A 750 W servo motor's shaft carries, from the mounting face backward: a lip seal for 20 mm at -3 to 2 mm, a 20 mm bearing at 6.2 to 20.2, two rotor cores of 22 mm bore at 30 to 80, a brake hub of 19 mm bore at 95.05 to 103.05, a 15 mm bearing at 129 to 140 with a circlip behind it, and an encoder hub of 8 mm bore on the last 5.5 mm, up to 148.5, held by an M3 screw. The brake's iron, bored 21 mm, surrounds it from 107.5 to 124.5. The customer's end is 19 h6 and ends at -35, with a 6 mm keyway for a 22 mm key and an M5 thread; pulleys must stop clear of the 3 mm spigot. It transmits 7.1 N m peak and takes 686 N across at -17.5. 20,000 a year.

All seats must run true to each other, so the shaft is turned from C45 bar and its seats are ground in one holding.

The largest diameter is a 25 mm collar between front bearing and rotor. Behind it every seat is smaller than the last: 22.04, 19.04, 15.01 and 7.98 mm. The cores, the brake hub and the rear bearing slide over the seats behind their own and stop at a shoulder. Cores and hub get 0.04 mm of press, the bearings 0.01 mm.

The seal's track is 19.9 mm, to be hardened against the lip. The front bearing passes it without touching on its way to 20.01 mm. The track starts with a square shoulder at -4.5, which stops a pulley 1.5 mm ahead of the spigot.

The worst bending is at the front bearing's middle: 686 × 30.7 = 21,100 N mm, or 27 MPa on 20 mm. The 25 mm keyway is 3.5 mm deep and leaves 15.5 mm of steel under it; 7.1 N m twists even a 15.5 mm round with only 10 MPa.

CAD program (build123d, mm):

```python
"""Shaft."""

import math
from build123d import *

LEAD_IN = 0.5
FLANGE_FLOOR_Z = 4
FRAME_Z, FRAME_L = 9.5, 89
FRONT_BEARING, REAR_BEARING = (20, 47, 14, 28.6), (15, 35, 11, 21.4)
WAVE_ROOM = 2.2
FRONT_BEARING_Z = FLANGE_FLOOR_Z + WAVE_ROOM
HOUSING_Z = FRAME_Z + FRAME_L
HOUSING_FLOOR = 26
HOUSING_END = 44
BEARING_SUNK = 2.5  # how far the rear bearing lies inside the housing's rear end
REAR_BEARING_Z = HOUSING_Z + HOUSING_END - BEARING_SUNK - REAR_BEARING[2]
SHAFT_CLIP = (14.3, 1, 1.1)  # DIN 471 15: groove, ring, groove's width
SHEET = 0.5
SHEETS = 100
STACK_Z = 30
STACK_L = SHEET * SHEETS
SHAFT_D, SHAFT_OUT, STEP_Z = 18.99, 35, -4.5
SEAL_TRACK_D, SEAL_TRACK_END = 19.9, 4.5  # the front bearing passes the track without touching it
KEY_W = 6
KEYWAY_W = 5.97
KEYWAY_L = 25
KEYWAY_DEPTH = 3.5
END_THREAD = (5, 12, 16)  # size, thread, drilled
TIGHT, PRESS = 0.01, 0.04  # k5 under the bearings; under cores and hub
COLLAR_D, CORE_BORE, NECK_D, HUB_BORE, WAIST_D, STUB_D = 25, 22, 21.5, 19, 18.5, 8
STUB_Z, SHAFT_END_Z, STUB_THREAD = HOUSING_Z + HOUSING_END, 148.5, (3, 9, 12)
YOKE_L = 17
BRAKE_GAP = 0.15
ARMATURE_T = 3.8
HUB_L = 8
HUB_CLEAR = 0.5
YOKE_Z = HOUSING_Z + HOUSING_FLOOR - YOKE_L
ARMATURE_Z = YOKE_Z - BRAKE_GAP - ARMATURE_T
HUB_Z = ARMATURE_Z - HUB_CLEAR - HUB_L
LOW = (Align.CENTER, Align.CENTER, Align.MIN)
HIGH = (Align.CENTER, Align.CENTER, Align.MAX)
CORE_D_OF = {2: 1.6, 2.5: 2.05, 3: 2.5, 4: 3.3, 5: 4.2}  # tap drills


def tan(angle):
    return math.tan(math.radians(angle))


def shape(points):
    """A face through points (x, y); a third number rounds that corner."""
    with BuildSketch() as face:
        with BuildLine():
            Polyline(*[p[:2] for p in points], close=True)
        make_face()
        for p in points:
            if len(p) > 2:
                fillet(face.vertices().sort_by_distance((p[0], p[1], 0))[0], p[2])
    return face.sketch if face.faces()[0].normal_at().Z > 0 else Sketch([-face.faces()[0]])


def section(points):
    """Half a section (radius, z), to revolve about z."""
    return Plane.XZ * shape(points)


def drilled(d, depth):
    """A blind hole with the drill's point, from z = 0 down."""
    return Solid.revolve(section([(0, 0), (d / 2, 0), (d / 2, -depth), (0, -depth - d / 2 / tan(70))]).face(), 360, Axis.Z)


def tapped(d, thread, depth):
    """A blind thread, from z = 0 down."""
    return drilled(CORE_D_OF[d], depth) + Solid.make_cylinder(d / 2, thread, Plane.XY.offset(-thread))


def tube(outside, bore, length):
    with BuildPart() as part:
        Cylinder(outside / 2, length, align=LOW)
        Cylinder(bore / 2, length, align=LOW, mode=Mode.SUBTRACT)
    return part.part


JOURNAL_END = FRONT_BEARING_Z + FRONT_BEARING[2]
CLIP_Z = REAR_BEARING_Z + REAR_BEARING[2]
SHAFT_STEPS = [(SHAFT_D, -SHAFT_OUT, STEP_Z), (SEAL_TRACK_D, STEP_Z, SEAL_TRACK_END), (FRONT_BEARING[0] + TIGHT, SEAL_TRACK_END, JOURNAL_END), (COLLAR_D, JOURNAL_END, STACK_Z),
               (CORE_BORE + PRESS, STACK_Z, STACK_Z + STACK_L + 1), (NECK_D, STACK_Z + STACK_L + 1, HUB_Z), (HUB_BORE + PRESS, HUB_Z, HUB_Z + HUB_L + 0.5),
               (WAIST_D, HUB_Z + HUB_L + 0.5, REAR_BEARING_Z), (REAR_BEARING[0] + TIGHT, REAR_BEARING_Z, STUB_Z), (STUB_D - 0.02, STUB_Z, SHAFT_END_Z)]
CENTRES, RAMP = (6, 3.8), 1.2  # mouths of the 60 degree centre holes; length of a ramp


def shaft_outline(steps):
    """(radius, z) from tip to tail; a large step is a shoulder with a lead-in, a small one a ramp, and the pulley's stop is square."""
    points = []
    for k, (d, start, end) in enumerate(steps):
        before = steps[k - 1][0] if k else 0
        after = steps[k + 1][0] if k + 1 < len(steps) else 0
        points += [(d / 2, start)] if d < before or start == STEP_Z else [(d / 2, start + RAMP)] if d - before < RAMP else [(d / 2 - LEAD_IN, start), (d / 2, start + LEAD_IN)]
        points += [(d / 2, end)] if d < after else [(d / 2, end - RAMP)] if d - after < RAMP else [(d / 2, end - LEAD_IN), (d / 2 - LEAD_IN, end)]
    return points


with BuildPart() as shaft:
    revolve(section([(0, -SHAFT_OUT), *shaft_outline(SHAFT_STEPS), (0, SHAFT_END_Z)]), Axis.Z)
    with Locations((0, 0, CLIP_Z)):
        add(tube(COLLAR_D, SHAFT_CLIP[0], SHAFT_CLIP[2]), mode=Mode.SUBTRACT)
    for end, thread, mouth in ((Plane.YX.offset(SHAFT_OUT), END_THREAD, CENTRES[0]), (Plane.XY.offset(SHAFT_END_Z), STUB_THREAD, CENTRES[1])):
        with Locations(end):
            add(tapped(*thread), mode=Mode.SUBTRACT)
            Cone(0, mouth / 2, mouth / 2 / tan(30), align=HIGH, mode=Mode.SUBTRACT)
    with BuildSketch(Plane.YZ.offset(SHAFT_D / 2 - KEYWAY_DEPTH)):
        with Locations((0, -SHAFT_OUT)):
            SlotOverall(2 * KEYWAY_L, KEYWAY_W, rotation=90)
    extrude(amount=KEY_W, mode=Mode.SUBTRACT)

result = shaft.part
```
